- Job: join three flared 1/2 in PFA tubes in a high-purity chemical line, two in line and one at 90°. Distances run from the point where the axes cross.
- Tubes: 9.56 mm bore. Each flare is a sleeve 13.8 mm inside with a 45° inner shoulder that starts 41.9 mm out. The sleeve's open end lies 32 to 34 mm out.
- Nuts: one per port, 3/4-20 UNEF female. Clamped, the nut's thread spans 17.9 to 35.9 mm; it may advance 1.9 mm more. It clamps the inner shoulder out to 12.7 mm across.
- Loads: 13.1 bar at 24 °C, 15 bar proof, 2.76 bar at 175 °C; 460 N clamp force per port; 1.5 N·m while a nut is tightened.
- Liquids: ultrapure water, strong acids, ammonia solution, peroxide. Purity to SEMI F57.
- The passage may not be narrower than the tube's bore.
- Quantity: 20,000 a year. Material cost matters.

Strong acids, bases and 175 °C point to PFA. Milling a tee from plate would waste most of a costly resin, so I injection mould it, split in the plane of the three axes.

Each nose is 13.8 mm across at the front, with a 45° bevel down to 10.6 mm to match the flare. It widens by 0.5° a side towards a shoulder at 30 mm; this taper grips the flare and lets a one-piece mould sleeve draw off. The longest flare still stops about 2 mm short of that shoulder. Where the clamping ends on the bevel, 460 N over 49 mm² is 9.4 MPa, two thirds of yield at 20 °C.

The male thread runs from 14.5 to 30 mm, which covers the nut's extra 1.9 mm. The bores are 9.65 mm at the centre and open by 0.25° a side, so three core pins can withdraw. A 9 mm pad opposite the branch takes the gate.

The model, in CadQuery:

```python
"""Body."""

from math import radians, tan
import cadquery as cq

THREAD_D = 19.05
RUN_OUT = 0.8  # chamfer at a thread's end
DRAFT = 0.5
SLOPE = tan(radians(DRAFT))
RUN_D, BRANCH_D, BLEND_R = 17, 16.5, 0.8
NECK_TO, THREAD_FROM = 13, 14.5  # between them the thread runs out into the neck
THREAD_TO = 30  # the shoulder under the nut
PAD_D = 9  # gate pad opposite the branch
PAD_DROP = 9.5
NOSE_D, NOSE_TO = 13.8, 43.5  # takes the flare of 1/2 in tube, 12.7 x 1.57
TIP_D = 10.6  # small end of the 45 degree sealing bevel, which runs almost down to the bore
NOSE_R = 1  # blends at the bevel and at the nose's root
BORE_D = 9.65  # at the centre, where the bores are narrowest
BORE_DRAFT = 0.25  # slight, so that little liquid lingers where the tube meets the tip
PORTS = {"right": 90, "branch": 0, "left": -90}  # degrees from upright


def port_end():
    """Thread, shoulder and nose of one port, along z."""
    bevel_from = NOSE_TO - (NOSE_D - TIP_D) / 2
    bevel = (NOSE_D / 2, bevel_from)
    root = (NOSE_D / 2 + (bevel_from - THREAD_TO) * SLOPE, THREAD_TO)
    major, minor, neck = THREAD_D / 2, THREAD_D / 2 - RUN_OUT, BRANCH_D / 2
    nearest = cq.selectors.NearestToPointSelector
    section = (
        cq.Sketch()
        .polygon([(0, NECK_TO), (neck, NECK_TO), (major, THREAD_FROM),
                  (major, THREAD_TO - RUN_OUT), (minor, THREAD_TO), root, bevel,
                  (TIP_D / 2, NOSE_TO), (0, NOSE_TO), (0, NECK_TO)])
        .vertices(nearest((*root, 0)) + nearest((*bevel, 0)))
        .fillet(NOSE_R)
    )
    return cq.Workplane("XZ").placeSketch(section).revolve(360, (0, 0, 0), (0, 1, 0))


def port_bore():
    """The passage from the centre to one tip, along z."""
    return cq.Workplane(obj=cq.Solid.makeCone(
        BORE_D / 2, BORE_D / 2 + NOSE_TO * tan(radians(BORE_DRAFT)), NOSE_TO))


# Run and branch, blended where they meet
body = (
    cq.Workplane("XY")
    .cylinder(2 * THREAD_FROM, RUN_D / 2)
    .rotate((0, 0, 0), (0, 1, 0), 90)
    .union(cq.Workplane("XY").circle(BRANCH_D / 2).extrude(THREAD_FROM))
    .edges(cq.selectors.NearestToPointSelector((0, 0, RUN_D / 2)))
    .fillet(BLEND_R)
)

# Gate pad
body = body.union(
    cq.Workplane("XY", origin=(0, 0, -PAD_DROP)).circle(PAD_D / 2).extrude(PAD_DROP)
)

# Three equal ports
for angle in PORTS.values():
    body = body.union(port_end().rotate((0, 0, 0), (0, 1, 0), angle))
for angle in PORTS.values():
    body = body.cut(port_bore().rotate((0, 0, 0), (0, 1, 0), angle))

result = body
```
